Each track of a small robot is driven through one gear pair inside the hull. Its housing also carries the motor. Origin: the gear's axis, on the motor's mounting face; x points to the pinion.

- The gear is 76 across its tips, with teeth from z 10 to 26. Its shaft ends at z 7.
- The pinion is 40 across its tips, at x 54, with teeth from z 8 to 26.
- The motor has a 32 mm spigot, 2.5 high, and four M5 threads at radius 24 round the pinion's axis, on the diagonals. They can only be reached from the gear side.
- The hull's side plate closes the housing at z 30. Four M5 screws come through it at (±17,±45), and two 4 mm dowels at (0,±45), 20 long, 6 of that in the housing. All pass slots in the plate and join the housing to the flange outside that carries the gear's shaft. The two slide together along x, by -8 to +5, to set the track's tension.
- Peak torque at the gear is 28 N m. The motor weighs 2 kg and hangs on the housing.
- Clean, dry hull; 20 a year.

The side plate serves as the lid, so the case is an open box, milled from a 6061 block in two set-ups. Its rim seats on the plate at z 30.

The gear's room has radius 40, which leaves 2 mm round the tips. The pinion alone would need little more than 20, but the motor's countersunk heads reach radius 29.6, so that room gets 31. Tangent lines join the two, and the wall follows them at 2.5.

The back is 6 thick. It takes the countersinks and the motor's spigot, and stays 1 mm clear of the shaft's end. At 28 N m the teeth push with 28/(0.036 cos 20°) = 830 N. Outside the gear's room, a block 45 x 101 about its axis leads this to the four screws, and gives room for threads 12 deep. The dowels sit in 3.98 mm holes that grip them.

The model, in build123d:

```python
"""Track gear case."""

from math import acos, cos, degrees, radians, sin, tan
from build123d import *

PITCH = {3: 0.5, 4: 0.7, 5: 0.8, 6: 1, 10: 1.5}
TAP_DRILL = {3: 2.5, 4: 3.3, 5: 4.2, 6: 5}
CLEAR = {3: 3.4, 4: 4.5, 5: 5.5, 6: 6.6, 10: 10.2}
DRILL_POINT, LEAD_IN = 140, 0.5
SINK = 2.24  # ISO 10642 head, in screw diameters
DOWEL_SEAT = 3.98
DOWEL_LENGTH = 12  # half of this is how far a dowel enters the case
MODULE = 2
SLIDE_SCREW_Y = 17
SLIDE_Z = 45
TRACK_TEETH, ARM_TEETH = (36, 18), (48, 20)  # gear, pinion
TRACK_CENTRES, ARM_CENTRES = MODULE * sum(TRACK_TEETH) / 2, MODULE * sum(ARM_TEETH) / 2
CLUTCH_NUT = (58, 50, 9)
CASE_WALL, CASE_BOSS, CASE_BLEND = 2.5, 5.5, 6.5
TRACK_CASE = dict(centres=TRACK_CENTRES, rooms=(40, 31), height=30, back=6, spigot=32, screw=5, circle=24,
                  screws=[(u, v) for v in (SLIDE_Z, -SLIDE_Z) for u in (SLIDE_SCREW_Y, -SLIDE_SCREW_Y)], dowels=[(0, SLIDE_Z), (0, -SLIDE_Z)])
ARM_CASE = dict(centres=ARM_CENTRES, rooms=(52, 45.5), height=37, back=7, spigot=60, screw=6, circle=37.5,
                screws=[(-19.5, 54), (93.5, 44), (107, -33), (38, -54)], dowels=[(38, 54), (118.5, 8)])
ARM_CASE_PASS = CLUTCH_NUT[0] + 4
DOWN = (Align.CENTER, Align.CENTER, Align.MAX)
SIDES = (1, -1)


def polar(r, angle, about=(0, 0)):
    return about[0] + r * cos(radians(angle)), about[1] + r * sin(radians(angle))


def circle_of(r, count, start=0, about=(0, 0)):
    return [polar(r, start + 360 * k / count, about) for k in range(count)]


def level(z, points):
    """Places on the level z that look up."""
    return [Pos(x, y, z) for x, y in points]


def drill(places, d, depth, mode=Mode.SUBTRACT):
    with Locations(*places):
        Cylinder(d / 2, depth, align=DOWN, mode=mode)


def blind(places, d, depth):
    """Drilled holes that end in the drill's point."""
    drill(places, d, depth)
    point = d / 2 / tan(radians(DRILL_POINT / 2))
    with Locations(*[p * Pos(0, 0, -depth) for p in places]):
        Cone(0, d / 2, point, align=DOWN, mode=Mode.SUBTRACT)


def tapped(places, m, depth):
    blind(places, TAP_DRILL[m], depth + 2.5 * PITCH[m])
    drill(places, m, depth)


def countersunk(places, m, depth):
    drill(places, CLEAR[m], depth)
    with Locations(*places):
        Cone(m / 2, SINK * m / 2, (SINK - 1) * m / 2, align=DOWN, mode=Mode.SUBTRACT)


def lead_in(places, d, size=LEAD_IN):
    with Locations(*places):
        Cone(d / 2, d / 2 + size, size, align=DOWN, mode=Mode.SUBTRACT)


def corners(sketch):
    """The vertices of a sketch at which its outline has a kink."""
    found = []
    for v in sketch.vertices():
        a, b = [e.tangent_at(0 if (e @ 0 - Vector(v)).length < 1e-4 else 1) for e in sketch.edges() if min((e @ t - Vector(v)).length for t in (0, 1)) < 1e-4]
        if a.cross(b).length > 0.02:
            found.append(v)
    return found


def two_circles(r1, r2, centres):
    """Two circles and their common tangents."""
    a = degrees(acos((r1 - r2) / centres))
    with BuildSketch() as sketch:
        with BuildLine():
            CenterArc((0, 0), r1, a, 360 - 2 * a)
            CenterArc((centres, 0), r2, -a, 2 * a)
            for s in SIDES:
                Line(polar(r1, s * a), polar(r2, s * a, (centres, 0)))
        make_face()
    return sketch.sketch


CASE_TAP = 12  # depth of the M5 threads


def motor_screws(case):
    return circle_of(case["circle"], 4, 45, (case["centres"], 0))


case = TRACK_CASE

with BuildPart() as box:
    with BuildSketch() as outline:
        add(two_circles(*[r + CASE_WALL for r in case["rooms"]], case["centres"]))
        if case is TRACK_CASE:
            RectangleRounded(2 * (SLIDE_SCREW_Y + CASE_BOSS), 2 * (SLIDE_Z + CASE_BOSS), CASE_BOSS)
        else:
            with Locations(*case["screws"], *case["dowels"]):
                Circle(CASE_BOSS)
        fillet(corners(outline), CASE_BLEND)
    extrude(amount=case["height"])
    with BuildSketch(Plane.XY.offset(case["back"])):
        add(two_circles(*case["rooms"], case["centres"]))
    extrude(amount=case["height"], mode=Mode.SUBTRACT)
    drill(level(case["back"], [(case["centres"], 0)]), case["spigot"], case["back"])
    lead_in([Pos(case["centres"], 0, 0) * Rot(180, 0, 0)], case["spigot"])
    countersunk(level(case["back"], motor_screws(case)), case["screw"], case["back"])
    tapped(level(case["height"], case["screws"]), 5, CASE_TAP)
    blind(level(case["height"], case["dowels"]), DOWEL_SEAT, DOWEL_LENGTH / 2 + 1)
    if case is ARM_CASE:
        drill([Pos(0, 0, case["back"])], ARM_CASE_PASS, case["back"])

result = box.part
```
